A rigid oil tube runs beside a cylinder barrel and must not rattle when the machine shakes. Something has to hold the two together at one place, about a quarter of the way up the tube.

- Barrel: 60.3 mm outside diameter, painted.
- Tube: 15.88 mm outside diameter, parallel to the barrel, 62.2 mm between axes.
- Both ends of the tube already carry welded fittings when the clip goes on, so nothing can be threaded over them. Only the upper fitting is bolted to the cylinder; a hose hangs from the lower one.
- Fitting it should take ordinary hand tools and as few loose pieces as possible.
- It may not slide along the barrel or mark its paint badly.
- Light load: part of the weight of the tube, its lower fitting and the hose, less than 1 kg in all, at up to 1.5 g.
- Non-magnetic; 30 tubes a year to hold.

Since the clip arrives last and from the side, it has to split along the plane through both axes. Making the halves identical leaves one outline to cut. It suits the laser: 7.94 mm aluminium plate, anodised, with a single cross-drilled hole.

Each half is an arm about 3 mm thick round the barrel, a smaller one round the tube, and a web between them. One M4 screw crosses the web 43.5 mm from the barrel's axis, between the two things to be gripped. The pair's web is 20 mm thick, which suits a 25 mm screw and its nut.

The halves stand 1 mm apart at first. Tightening springs the long arms round the barrel, but the slit stays open at the tube. To shut there, the small arms would have to spring 0.475 mm. Even counted as 8 mm long and 3 mm thick, they would then be stressed to 3 x 69,000 x 3 x 0.475 / (2 x 8²) = 2300 MPa, and 6061-T6 yields at 276. So the grip on the tube comes from how hard the screw is turned: 1 N m, with thread-locking compound, pulls with about 1.2 kN, which is plenty for less than 1 kg at 1.5 g. The large eye is 60.5 mm, to allow for paint; the small one is 15.93 mm. Radii of 5 mm blend the web into the barrel's arm, where it bends.

The model, in build123d:

```python
"""Tube clip. One of two like halves; one screw through the web draws them onto barrel and tube, and springs the arms round the barrel; the slit stays open at the tube."""

from build123d import *

CLEAR = {4: 4.5, 5: 5.5, 6: 6.6, 8: 9, 10: 11, 12: 13.5}
SLIP = 0.05  # goes onto the diameter of the tube's eye
BARREL_D = 60.3
END_D = 94
SPOT = 1.8  # depth of the ports' spot faces
PORT_Y = END_D / 2 - SPOT
BANJO_W = 30
BONDED_T = 2
TUBE_Y = PORT_Y + BONDED_T + BANJO_W / 2
TUBE_D = 15.88
CLIP_T = 7.94
CLIP_WALL = 3
CLIP_WEB = 20
CLIP_SLIT = 1
CLIP_BLEND = 5
CLIP_SCREW_Y = 43.5


def facing(at, way):
    """A place whose z points along way."""
    return Plane(at, z_dir=way).location


CLIP_BORES = [((0, 0), BARREL_D + 0.2), ((0, TUBE_Y), TUBE_D + SLIP)]  # the large eye clears the paint

with BuildPart() as clip:
    with BuildSketch() as outline:
        Circle(BARREL_D / 2 + CLIP_WALL)
        Rectangle(CLIP_WEB, TUBE_Y, align=(Align.CENTER, Align.MIN))
        fillet(outline.vertices().filter_by(lambda v: 0 < v.Y < TUBE_Y - 1), CLIP_BLEND)
        with Locations((0, TUBE_Y)):
            Circle(TUBE_D / 2 + CLIP_WALL)
        for at, d in CLIP_BORES:
            with Locations(at):
                Circle(d / 2, mode=Mode.SUBTRACT)
        with Locations((CLIP_SLIT / 2, 0)):
            Rectangle(BARREL_D, 4 * TUBE_Y, align=(Align.MAX, Align.CENTER), mode=Mode.SUBTRACT)
    extrude(amount=CLIP_T)
    with Locations(facing((0, CLIP_SCREW_Y, CLIP_T / 2), (1, 0, 0))):
        Hole(CLEAR[4] / 2)

result = clip.part
```
